A battery door weighing about 0.35 kg hangs on two 12 × 4 mm magnets, and needs a holder between its inside and a steel bar. With x from the centre line, z from the floor and distances taken outward from the bar's face, the bar reaches up to z = 214 mm and has 6.5 mm holes at x = ±22, z = 178. The door's inside is 100 mm away at the centre and curves with a radius of about 447 mm in plan and 717 mm upright, where it stands farthest out at z = 170. Its finger hole, 25 mm across, is at z = 232 and must stay free. The door's weight acts about 63 mm out from the bar. Indoor use, 200 a year.

The door hangs 100 mm in front of its support, so I treat this as a small bracket. It is 72 mm wide and runs from z = 165 to 213, clear of the finger hole. Two tapered pegs at z = 178 enter the bar's holes and carry the weight. The magnets sit above them at x = ±22, z = 200.

With the block itself, some 4 N acts about 60 mm out. Turning about the lower edge, 35 mm below the magnets, it pulls on them with about 7 N in all, which is little for two magnets of this size.

Printed PA12 gives the curved bonding face without a mould. The middle is open from top to bottom, with 4 mm side walls. The wall at the bar is 7 mm, of which 3 mm remains behind the flush magnets.

The part in CadQuery (millimetres):

```python
"""Door block. x and z are the brief's; the bar's face lies at y = -242, and outward is -y."""

from math import sqrt
import cadquery as cq

SKIN_T = 3
SKIRT_Z = 48
HEIGHT = 383
BOW_R, BOW_AXIS = 450, 105  # the door is part of a barrel about an upright axis at y = 105
BOW_CROWN, BOW_WIDEST = 720, 170
HATCH_Z = 340
DOOR_HIGH = HATCH_Z
DOOR_LOW = 156
MAGNET_D = 12
MAGNET_T = 4
DOOR_MAGNETS, DOOR_PEGS = ([(x, z) for x in (-22, 22)] for z in (200, 178))
DOOR_BLOCK_Z = (165, 213)
PEG_D = 6
PEG_L = 6
HANDLE_Y = 235
BATTERY_GAP = 5
REAR_BAR_Y = HANDLE_Y + BATTERY_GAP


def block(x0, x1, y0, y1, z0, z1, r):
    return (
        cq.Workplane("XY", origin=(x0, y0, z0))
        .box(x1 - x0, y1 - y0, z1 - z0, centered=False)
        .edges("|Z")
        .fillet(r)
    )


def crowned(reach, crown, widest, z, inset=0):
    """How far a crowned face stands out at the height z."""
    return reach - crown + sqrt((crown - inset) ** 2 - (z - widest) ** 2)


def bow(inset=0):
    """The solid inside the door's curve: a barrel, set in from the outer face."""
    low, high = SKIRT_Z - 30, HEIGHT + 30
    edge = lambda z: (crowned(BOW_R, BOW_CROWN, BOW_WIDEST, z, inset), z)
    return (
        cq.Workplane("XZ", origin=(0, BOW_AXIS, 0))
        .moveTo(0, low)
        .lineTo(*edge(low))
        .threePointArc(edge((low + high) / 2), edge(high))
        .lineTo(0, high)
        .close()
        .revolve(360, (0, 0), (0, 1))
    )


def peg(face, x, z):
    """A tapered peg that stands out of a block's rear face, and locates its skin in the steel that the magnets cling to."""
    return (
        cq.Workplane("XY", origin=(x, 0, z))
        .polyline([(0, face), (PEG_D / 2, face), (PEG_D / 2, face + PEG_L / 2), (PEG_D / 2 - 1, face + PEG_L), (0, face + PEG_L)])
        .close()
        .revolve(360, (0, 0), (0, 1))
    )


face = -REAR_BAR_Y - 2
magnets = (
    cq.Workplane("XZ", origin=(0, face, 0))
    .pushPoints(DOOR_MAGNETS)
    .circle((MAGNET_D + 0.2) / 2)
    .extrude(MAGNET_T)
)
holder = (
    block(-36, 36, -BOW_R, face, *DOOR_BLOCK_Z, r=4)
    .intersect(bow(SKIN_T))
    .cut(block(-32, 32, face - 92, face - 7, DOOR_LOW, DOOR_HIGH, r=4))
    .cut(magnets)
)
for x, z in DOOR_PEGS:
    holder = holder.union(peg(face, x, z))

result = holder
```
